On top of each knuckle of a prosthetic hand, a gear slot lies open to rain and crumbs, and this part closes it. From the knuckle pin, with x toward the fingertip and z toward the back, it sits on two flat cheeks at z = 7.5 that begin at x = -3.5 and have 1.5 mm holes at x = -1.5, y = ±3.6. Between them turns a gear 3 mm wide: its teeth reach a radius of 8.05 mm, and the part of its rim that comes into view is smooth, at 7.9 mm. Overhead is a cover arch of 9.6 mm radius about the x axis. In front, the finger's back, itself 8.75 mm in radius about the x axis, has a hollow arc of 7.5 mm radius whose deepest point is at x = 2.9. The gear turns 90 degrees in about a second, and no grip load passes here. The hand works from -10 to 45 °C; 800 pieces a year.

The piece has to fill an odd gap and lie so close to a moving rim that it may touch it, so it is rubber. EPDM stands weather and sweat and stays soft at -10 °C. It is pressed in a mould that parts at the flat underside.

Its crown has a radius of 9.5 mm, 0.1 mm inside the arch. Ahead of the pin it falls to meet the finger's back, and its front follows the finger's arc with 0.05 mm to spare. A groove 3.2 mm wide clears the gear's teeth by 0.2 mm and leaves a roof of at least 0.8 mm over them.

From x = 1.9 forward the groove steps in to 7.94 mm. This lip runs 0.04 mm from the smooth rim and strips dirt off it, while the teeth never reach it. Two pegs, 1.5 mm across and 1.2 mm long, place the wiper on the cheeks while its adhesive sets.

The part in FreeCAD (millimetres):

```python
"""Knuckle wiper. The dark arc of each knuckle: it roofs the gear's slot, fills the cover's arch and wipes the gear's rim."""

import FreeCAD as App
import Part
from FreeCAD import Vector

X, Y, Z = Vector(1, 0, 0), Vector(0, 1, 0), Vector(0, 0, 1)
SIDES = (1, -1)
FAR = 200
PLAY = 0.05
RUN = 0.04
BARREL_D = 17.5
KNUCKLE_SLIT = (2.9, 7.5)
CHEEK_TOP = 7.5
CHEEK_SLOPE = (-8.5, -3.5)
GEAR_BACK_R, WIPER_HALF, WIPER_LIP, WIPER_PEG, WIPER_PEGS = 7.9, 5.2, 1.9, (1.5, 1.2), [(-1.5, 3.6 * s) for s in SIDES]
KNUCKLE_GEAR = (0.7, 21, 3)  # module, teeth, width
ARCH_R = 9.6


def slab(xs, ys, zs):
    """A box between two corners."""
    (x0, x1), (y0, y1), (z0, z1) = xs, ys, zs
    return Part.makeBox(x1 - x0, y1 - y0, z1 - z0, Vector(x0, y0, z0))


def boss(diameter, at, way, length):
    return Part.makeCylinder(diameter / 2, length, Vector(*at), way)


def both(half, middle=0):
    return middle - half, middle + half


def tip_diameter(module, teeth):
    return module * (teeth + 2)


(depth, radius), rear, crown = KNUCKLE_SLIT, CHEEK_SLOPE[1], ARCH_R - 0.1
module, teeth, width = KNUCKLE_GEAR

# The seams of the round faces point away from the wiper
wiper = boss(2 * crown, (0, 0, 0), -X, -rear)
wiper = wiper.fuse(Part.makeCone(BARREL_D / 2, crown, depth, Vector(depth, 0, 0), -X))
wiper = wiper.common(slab(both(FAR), both(WIPER_HALF), (CHEEK_TOP, FAR)))
wiper = wiper.common(boss(2 * (radius - PLAY), (depth - radius, 0, FAR), -Z, FAR))

half = width / 2 + 0.1
tips = boss(tip_diameter(module, teeth) + 2 * 0.2, (0, half, 0), -Y, 2 * half)
tips = tips.cut(slab((WIPER_LIP, FAR), both(FAR), both(FAR)))
back = boss(2 * (GEAR_BACK_R + RUN), (0, half, 0), -Y, 2 * half)
wiper = wiper.cut(tips).cut(back)

for x, y in WIPER_PEGS:
    wiper = wiper.fuse(boss(WIPER_PEG[0], (x, y, CHEEK_TOP), -Z, WIPER_PEG[1]))

result = wiper.removeSplitter()
Part.show(result)
```
